Enamelled wire on a 400 V inverter must not touch the steel of a motor's slots. Each slot needs its own lining before the coils are wound; that is 96,000 a year.

- The slot runs 70 mm through the core. It widens from 7.3 mm at radius 27.1 to 13.9 mm at radius 39.5, and its back rises to radius 41.4 in the middle. Corners are rounded by 0.7 mm.
- Its mouth, 2.6 mm wide, must stay open for the winding needle.
- End caps on the core, 2 mm thick, have the same openings. Their bridges turn the wire 6 mm out from the core.
- A wedge 6 mm wide and 1 mm thick closes the mouth from inside afterwards.
- The lining is pushed in from one end, and must hold itself in place while the needle works.
- The winding reaches 150 °C and is soaked in resin.

The shape is constant along its length, so it is an extruded profile cut to 78 mm. PPSU insulates well and stands the winding's 150 °C.

The profile follows the slot all round with a 0.5 mm wall. It is closed except for the 2.6 mm mouth, where its two edges reach 2.3 mm inward behind the tooth tips. These edges keep it from falling into the bore during winding, and later carry the wedge.

It stands 4 mm out of the core at each end, through the caps and 2 mm beyond them. At the ends the wire therefore has to creep 4 mm along the liner and 0.5 mm over its edge to reach steel, 4.5 mm in all. It still ends 2 mm below the tops of the bridges, so the wire doesn't bend over its edge.

The shortest way to steel is round the wedge: 1 mm down its side, 1.7 mm under it to the mouth and 0.5 mm over the liner's edge, 3.2 mm in all. It runs through the joint between wedge and liner, so the resin must fill that joint.

CAD program (FreeCAD, mm):

```python
"""Slot liner. A thin profile that lines one slot."""

import math
import FreeCAD as App
import Part
from FreeCAD import Vector

TEETH = 12
STATOR_SHEET = 0.35
STATOR_SHEETS = 200
STACK = STATOR_SHEET * STATOR_SHEETS
TOOTH_W, SLOT_BACK, SHOE_BACK, SLOT_MOUTH, SLOT_R = 7, 40, 27.1, 2.6, 0.7
HALF_PITCH = 180 / TEETH
LINER_T, LINER_OUT = 0.5, 4


def tan(degrees):
    return math.tan(math.radians(degrees))


def polar(radius, degrees):
    return (radius * math.cos(math.radians(degrees)), radius * math.sin(math.radians(degrees)))


def spun(point, degrees):
    """A corner (x, y) turned about the axis."""
    c, s = polar(1, degrees)
    return (point[0] * c - point[1] * s, point[0] * s + point[1] * c)


def contour(corners, radius):
    """A face through corners, each rounded to radius."""
    points = [Vector(x, y, 0) for x, y in corners]
    arcs = []
    for i, corner in enumerate(points):
        before = (points[i - 1] - corner).normalize()
        after = (points[(i + 1) % len(points)] - corner).normalize()
        half_angle = before.getAngle(after) / 2
        setback = radius / math.tan(half_angle)
        to_middle = radius / math.sin(half_angle) - radius
        inward = (before + after).normalize()
        arcs.append((corner + before * setback, corner + inward * to_middle, corner + after * setback))
    edges = []
    for i, (start, middle, end) in enumerate(arcs):
        edges.append(Part.Arc(start, middle, end).toShape())
        edges.append(Part.LineSegment(end, arcs[(i + 1) % len(arcs)][0]).toShape())
    return Part.Face(Part.Wire(edges))


def slot_corners():
    """Round a slot that lies along x, from one side of its mouth to the other."""
    root = SHOE_BACK * tan(HALF_PITCH) - TOOTH_W / 2 / math.cos(math.radians(HALF_PITCH))
    back = spun((SLOT_BACK, TOOTH_W / 2), -HALF_PITCH)
    half = [(SHOE_BACK, -root), back]
    return [*half, (SLOT_BACK / math.cos(math.radians(HALF_PITCH)), 0), *[(x, -y) for x, y in half[::-1]]]


length = STACK + 2 * LINER_OUT
slot = contour(slot_corners(), SLOT_R)
inside = slot.makeOffset2D(-LINER_T)
mouth = Part.makeBox(3 * LINER_T, SLOT_MOUTH, length, Vector(SHOE_BACK - 1.5 * LINER_T, -SLOT_MOUTH / 2, 0))

liner = slot.extrude(Vector(0, 0, length))
liner = liner.cut(inside.extrude(Vector(0, 0, length)))
liner = liner.cut(mouth)

result = liner
Part.show(result)
```
